We read a slider's position from two printed tracks, and need the contact that bridges them. It hangs under the slider, whose flat underside is 4.4 mm long, 3.16 mm wide and 0.775 mm above the tracks.

Datum is the middle of that underside, positive away from the gears. Two plastic studs of 0.5 mm stand on the centreline at 0 and -1.6; their heads will be 0.95 mm across. The tracks are centred 0.95 mm to each side and 1.2 mm wide. With the slider at mid-stroke they run from -6.1 to +9.3, and the slider moves 6.75 mm each way. Play can take up to 0.16 mm off the spring's deflection.

Contact mustn't drop out, and drag must be negligible beside a 3.2 N drive. Damp air, some dust, light grease on the tracks. 50,000 a year.

Contact has to survive dirt and play, so each track gets two fingers: if one lifts, the other still reads. They are 0.3 mm wide with a 0.15 mm gap, which keeps the pair 0.22 mm inside the track's edges.

The piece is stamped from 0.06 mm phosphor bronze and gold plated against oxide. A cross base joins the four fingers. A tongue 0.9 mm wide between them has two 0.55 mm holes for the studs, so the fingers can use nearly the slider's full length.

The fingers slope down at 13 degrees as fitted and touch at +1.6, the middle of the tracks' range. Their tips turn up, so they slide both ways.

The die bends them 9 degrees further, about 0.48 mm of deflection. A 3.15 mm finger has a rate of 0.057 N/mm, so after 0.16 mm of play it still presses with 0.057 x 0.32 = 0.018 N. Four such fingers add almost no drag.

The part in build123d (millimetres):

```python
"""Wiper. Along x, hanging under z = 0, the slider's underside. x = 0 is the outer edge of the base, at -2.15 from the brief's datum; +x points away from the gears."""

import math
from build123d import *

AXIS_H = 3.05  # screw and motor above the board
TRACK_X = 0.95
TRACK_T = 0.025
FOOT_Z0 = -2.25
STUD_Y = (-1.6, 0)
WIPER_T, WIPER_Y0, WIPER_BASE_L, TONGUE_W, TONGUE_L, WIPER_HOLE_D = 0.06, -2.15, 0.5, 0.9, 2.6, 0.55
FINGER_W, FINGER_GAP, FINGER_ROOT, FINGER_SLOPE, TIP_BEND, TIP_L, WIPER_BEND_R = 0.3, 0.15, 0.6, 13, 50, 0.3, 0.2
PAIR_W = 2 * FINGER_W + FINGER_GAP
WIPER_DROP = AXIS_H + FOOT_Z0 - TRACK_T


def span(x0, x1, y0, y1, radius=0):
    """A rectangle by its sides."""
    with BuildSketch() as outline:
        with Locations(((x0 + x1) / 2, (y0 + y1) / 2)):
            Rectangle(x1 - x0, y1 - y0)
        if radius:
            fillet(outline.vertices(), radius)
    return outline.sketch


def finger_length():
    """The straight of a finger between its two bends, so that its knee lies on the track."""
    slope = math.radians(FINGER_SLOPE)
    return (WIPER_DROP - WIPER_T - (2 * WIPER_BEND_R + WIPER_T) * (1 - math.cos(slope))) / math.sin(slope)


width, middle_r = 2 * TRACK_X + PAIR_W, WIPER_BEND_R + WIPER_T / 2
with BuildPart() as wiper:
    with BuildSketch():
        add(span(0, WIPER_BASE_L, -width / 2, width / 2))
        add(span(0, TONGUE_L, -TONGUE_W / 2, TONGUE_W / 2))
        with Locations([(y - WIPER_Y0, 0) for y in STUD_Y]):
            Circle(WIPER_HOLE_D / 2, mode=Mode.SUBTRACT)
    extrude(amount=-WIPER_T)
    for y in [track + side * (FINGER_W + FINGER_GAP) / 2 for track in (-TRACK_X, TRACK_X) for side in (-1, 1)]:
        with BuildLine(Plane.XZ.offset(-y)) as path:
            root = Line((WIPER_BASE_L, -WIPER_T / 2), (FINGER_ROOT, -WIPER_T / 2))
            down = JernArc(root @ 1, root % 1, middle_r, -FINGER_SLOPE)
            arm = Line(down @ 1, down @ 1 + (down % 1) * finger_length())
            knee = JernArc(arm @ 1, arm % 1, middle_r, TIP_BEND)
            Line(knee @ 1, knee @ 1 + (knee % 1) * TIP_L)
        with BuildSketch(Plane.YZ.offset(WIPER_BASE_L)):
            with Locations((y, -WIPER_T / 2)):
                Rectangle(FINGER_W, WIPER_T)
        sweep(path=path.line)

result = wiper.part
```
